A sailing vessel's ballast keel swings up through 90 degrees about one cross shaft. Requirements for that shaft, measured from the middle:

- Two aluminium plates, 8 mm thick, stand with their inner faces 83 mm either side. Each has a reamed 16 mm bore for the shaft, and carries a zinc anode.
- The keel turns on two plastic bushes of 25 mm bore, between 71 and 82.5 mm either side. The shaft itself need not turn.
- Between the bushes the keel's parts have at least 26 mm of bore.
- If the keel strikes the ground, each bush puts up to 9.1 kN across the shaft before the drive lets go.
- The shaft must also hold the two plates at their distance.
- It is always wet with sea water, and the bushes have no other lubricant.
- The plates come off outward for service.

Make 12 a year.

Plastic bushes running in sea water want a smooth shaft that doesn't rust, so I use bright bar of 316, turned at the ends and passivated. In sea water it would corrode the aluminium that it touches, so the plates' zinc anodes must be renewed before they are spent. The journal is ground to 24.96 mm, which slips into the 25 mm bushes.

The full diameter runs for 166 mm, exactly the distance between the plates. Its shoulders are the spacer. Each end steps down to a spigot of 15.96 mm, 7.5 mm long. That is half a millimetre short of the plate, so a screw and washer outside pull the plate against the shoulder and not against the spigot. An M8 thread, 16 mm deep in each end, takes that screw.

The spigot is the weak section. With 9.1 kN borne at its middle, 3.75 mm from the shoulder, the moment is 34 N m. A 16 mm round with an 8 mm hole has 377 mm³, so the bending stress is 90 MPa, less than half of the steel's yield of 205 MPa. On so short a spigot shear counts for more. 9.1 kN on 151 mm² is 60 MPa on average and about 113 MPa at the middle of the section, where the steel yields at 118 MPa. The spigot holds, but with little to spare before it begins to yield.

The model, in build123d:

```python
"""Keel shaft."""

from build123d import *

PORT, STARBOARD = 1, -1
SIDES = (PORT, STARBOARD)
COARSE = {3: 0.5, 4: 0.7, 5: 0.8, 6: 1, 8: 1.25, 10: 1.5, 12: 1.75, 16: 2}
SLOT_HALF = 80
WALL_T = 3
PLATE_Y = SLOT_HALF + WALL_T
PIVOT_D = 25
SPIGOT_D = 16
SPIGOT_L = 7.5


def hole(at, along, d, depth, **more):
    """A drilled hole; more: tap and tap_depth, ream, countersink, counterbore (diameter, depth) and rim (its chamfered mouth's diameter)."""
    return dict(at=tuple(at), along=tuple(along), d=d, depth=depth, **more)


def tapped(at, along, size, depth, **more):
    """A thread, its core hole drilled three pitches deeper."""
    pitch = more.get("pitch") or COARSE[size]
    return hole(at, along, round((size - pitch) * 20) / 20, depth + 3 * pitch, tap=size, tap_depth=depth, **more)


def drill(holes):
    """Cuts holes from the part that is being built."""
    tools = []
    for h in holes:
        r = h.get("ream", h["d"]) / 2
        mouth = h.get("tap", 2 * r) / 2
        points = [(0, -1), (mouth, -1)]
        if "countersink" in h:
            points = [(0, -4), (h["countersink"] / 2, -4), (h["countersink"] / 2, 0), (mouth, h["countersink"] / 2 - mouth)]
        if "counterbore" in h:
            d, depth = h["counterbore"]
            lip = [(h["rim"] / 2 + 1, -1), (d / 2, (h["rim"] - d) / 2)] if "rim" in h else [(d / 2, -1)]
            points = [(0, -1), *lip, (d / 2, depth), (mouth, depth)]
        if "tap" in h:
            points += [(mouth, h["tap_depth"]), (r, h["tap_depth"])]
        points += [(r, h["depth"]), (0, h["depth"] + 0.6 * r)]
        tool = Solid.revolve(Face(Wire.make_polygon([(x, 0, z) for x, z in points])), 360, Axis.Z)
        tools.append(tool.moved(Plane(h["at"], z_dir=h["along"]).location))
    add(tools, mode=Mode.SUBTRACT)


def stepped(z, *steps, edge=0.5, bore=False):
    """A profile from z upward through (diameter, length) steps, with its standing edges chamfered."""
    points, way = [], -1 if bore else 1
    for k, (d, length) in enumerate(steps):
        before, after = (j < 0 or j == len(steps) or way * (d - steps[j][0]) > 2 * edge for j in (k - 1, k + 1))
        points += [(d - 2 * way * edge, z), (d, z + edge)] if before else [(d, z)]
        z += length
        points += [(d, z - edge), (d - 2 * way * edge, z)] if after else [(d, z)]
    return points


SLIP = 0.04  # comes off a shaft that runs or slips in a reamed hole
KEEL_SHAFT = stepped(-PLATE_Y - SPIGOT_L, (SPIGOT_D - SLIP, SPIGOT_L), (PIVOT_D - SLIP, 2 * PLATE_Y), (SPIGOT_D - SLIP, SPIGOT_L))
KEEL_SHAFT_HOLES = [tapped((0, 0, s * (PLATE_Y + SPIGOT_L)), (0, 0, -s), 8, 16) for s in SIDES]
outside = KEEL_SHAFT
inside = ()
holes = KEEL_SHAFT_HOLES

inside = list(inside) or [(0, outside[0][1]), (0, outside[-1][1])]
with BuildPart() as part:
    with BuildSketch(Plane.XZ):
        Polygon(*[(d / 2, z) for d, z in list(outside) + inside[::-1]], align=None)
    revolve(axis=Axis.Z)
    if holes:
        drill(holes)

result = part.part
```
